A cleaning robot's battery pack is pushed up into a pocket from below and must not rattle as the robot crosses door bars. The pack weighs 0.41 kg and is 134 mm long. Its top is two parallel crests, 18.6 mm apart, which lie 2.0 mm under the pocket's flat roof when the cover is on. Measured from the middle of that roof, which is 138 by 40 mm, a socket's flange fills the area from 38.5 to 57.5 mm along and from 12 to 18.5 mm across, and must stay free. The piece belongs between roof and pack, stays in place when the pack is changed, and is needed 60,000 times a year.

The gap is 2.0 mm, but the heights of pack, pocket and cover all scatter, so a hard spacer would either rattle or keep the cover from closing. I use soft foam 3 mm thick. The crests press it by 1 mm, a third of its thickness, which leaves spring in both directions.

Only the two crests touch it. A width of 24 mm covers both, with 2.7 mm beyond each crest line, and reaches the line where the socket's flange begins. A length of 72 mm, centred, supports 54 % of the pack's length, so it can't rock end to end, and ends 2.5 mm short of the flange. A pad of 80 mm would run 1.5 mm past the near end of the flange, and only the rounded corners of both, each of 2 mm radius, would keep the two apart, by less than 0.8 mm; foam that is die-cut and stuck on by hand can be out by 1 mm. The corners have a 2 mm radius. As a plain outline in sheet, it is cut with a steel-rule die, which costs little to make and needs no mould. The sheet is bought with a self-adhesive back, which sticks the pad to the roof, so it doesn't drop out with the pack.

The model, in CadQuery:

```python
"""Battery pad."""

import cadquery as cq

result = cq.Workplane("XY").box(72, 24, 3, centered=(True, True, False)).edges("|Z").fillet(2)
```
